This shaft drives both arms of a clockwork figure at 80 rpm, with up to 7 N mm. Measure everything along it from midway between the two movement plates.

- Plates: 1.2 mm brass, inner faces at ±9, bearing holes 2.5 mm. The hole at +9 is countersunk to 3.1 mm on the inner face.
- Driven by a 40-tooth wheel, module 0.6, profile shift −0.4, from +4.3 to +5.8, at 15 mm centres. The shaft turns four times as fast.
- Carries a 1.2 mm thick wheel with a 3.5 mm bore, from +6.8 to +8.0.
- Another wheel, 24.4 mm across, turns beside it at 13.65 mm centres, from −8.2 to −7.0.
- A crank on each end, from ±10.5 to ±12, with a 1.76 mm square hole. The cranks must stand exactly opposite each other and must not clamp the plates.

Oiled, indoors, 300 a year.

A ratio of four from 40 teeth means ten leaves. I turn the shaft from free-cutting steel and hob the pinion on it, so there is no joint to slip. A shift of +0.4 suits the 15 mm centres and keeps so few leaves almost free of undercut. The pinion runs from 3.6 to 6.8, wider than its wheel on both sides, and its end face is the stop for the pressed wheel, on a 3.54 mm seat. A seat that ran on at full size to +8.85 would end there in a sharp edge, 0.04 mm larger than the wheel's bore, which would shave the bore. So the shaft drops to 3.4 mm from +8.3 to +8.85, with a 0.3 mm long taper down from the seat. That shoulder is still wider than the plate's 3.1 mm countersink.

On the other side the shaft drops to 2.44 mm already at −6. The neighbouring wheel leaves only 13.65 − 12.21 = 1.44 mm from the axis. The 1.22 mm radius clears it, and a 3.5 mm shaft would not.

Both ends have a 1.8 mm square, 1.5 mm long, milled in line with each other, so the cranks can only sit in quarter turns. They press on 0.04 mm tight. The shoulders behind the squares stop them 0.3 mm short of the plates. A shoulder at +8.85 and the crank beyond it hold the shaft to 0.45 mm of end play.

CAD program (CadQuery, mm):

```python
"""Crankshaft. The squares at its ends set the cranks opposite each other, and their shoulders stop the cranks short of the plates."""

import math
import cadquery as cq

PLATE_X = 9  # inner faces
END_PLAY, LEAD_IN = 0.3, 0.3
SECOND_STAGE = (0.6, 40, 10, 0.4)  # module, wheel, pinion, the pinion's shift
BACKLASH, TOPPING = 0.04, 0.1  # the pinions' leaves are topped by so many modules, which leaves them a land of 0.4 module
FAST_WHEEL_T = 1.2
PINION_X, THIRD_WHEEL_X = 3.6, 6.8
FAST_BORE = 3.5
CRANK_PIVOT = 2.5
PLAY, TIGHT = 0.06, 0.04
LINK_T = 1.5
CRANK_X = 10.5
CRANK_SQUARE = 1.8


def polar(radius, angle):
    return radius * math.cos(math.radians(angle)), radius * math.sin(math.radians(angle))


SHOULDER_X = PLATE_X - END_PLAY / 2
SHAFT_END = CRANK_X + LINK_T


def tip_d(module, teeth, shift):
    """Pinions have their shift outward, and are topped."""
    return module * (teeth + 2 + 2 * shift - 2 * TOPPING * (shift > 0))


def toothed(plane, module, teeth, shift):
    """Involute teeth of 20 degrees; one points along x."""
    pressure = math.radians(20)
    base, tip = module * teeth / 2 * math.cos(pressure), tip_d(module, teeth, shift) / 2
    root = module * (teeth / 2 + shift - 1.25)

    def involute(a):
        return math.tan(a) - a

    def half(r):
        thickness = (math.pi / 2 + 2 * shift * math.tan(pressure) - BACKLASH / module) / teeth
        return math.degrees(thickness + involute(pressure) - involute(math.acos(min(base / r, 1))))

    low, pitch = max(base, root + 0.45 * module), 360 / teeth
    mid = (low + tip) / 2
    outline = plane.moveTo(*polar(low, -half(low)))
    for middle in (k * pitch for k in range(teeth)):
        outline = (
            outline
            .threePointArc(polar(mid, middle - half(mid)), polar(tip, middle - half(tip)))
            .threePointArc(polar(tip, middle), polar(tip, middle + half(tip)))
            .threePointArc(polar(mid, middle + half(mid)), polar(low, middle + half(low)))
            .threePointArc(polar(root, middle + pitch / 2), polar(low, middle + pitch - half(low)))
        )
    return outline.close()


module, _, leaves, shift = SECOND_STAGE
pinion = toothed(
    cq.Workplane("XY", origin=(0, 0, PINION_X)), module, leaves, shift
).extrude(THIRD_WHEEL_X - PINION_X)

# The half section of the turned shaft; both ends and the wheel's press seat have a lead-in
pivot_r = (CRANK_PIVOT - PLAY) / 2
body_r = FAST_BORE / 2
seat_r = (FAST_BORE + TIGHT) / 2
relief_r = (FAST_BORE - 0.1) / 2
seat_end = THIRD_WHEEL_X + FAST_WHEEL_T + 0.3
pinion_middle = (PINION_X + THIRD_WHEEL_X) / 2

shaft = (
    cq.Workplane("XZ")
    .polyline([
        (0, -SHAFT_END),
        (pivot_r - LEAD_IN, -SHAFT_END),
        (pivot_r, -SHAFT_END + LEAD_IN),
        (pivot_r, -6),
        (body_r, -6),
        (body_r, pinion_middle),
        (seat_r, pinion_middle),
        (seat_r, seat_end),
        (relief_r, seat_end + 0.3),
        (relief_r, SHOULDER_X),
        (pivot_r, SHOULDER_X),
        (pivot_r, SHAFT_END - LEAD_IN),
        (pivot_r - LEAD_IN, SHAFT_END),
        (0, SHAFT_END),
    ])
    .close()
    .revolve(360, (0, 0), (0, 1))
    .union(pinion)
)

# Squares for the cranks
for z in (CRANK_X, -CRANK_X - LINK_T):
    shaft = shaft.cut(
        cq.Workplane("XY", origin=(0, 0, z))
        .circle(CRANK_PIVOT)
        .rect(CRANK_SQUARE, CRANK_SQUARE)
        .extrude(LINK_T)
    )

result = shaft
```
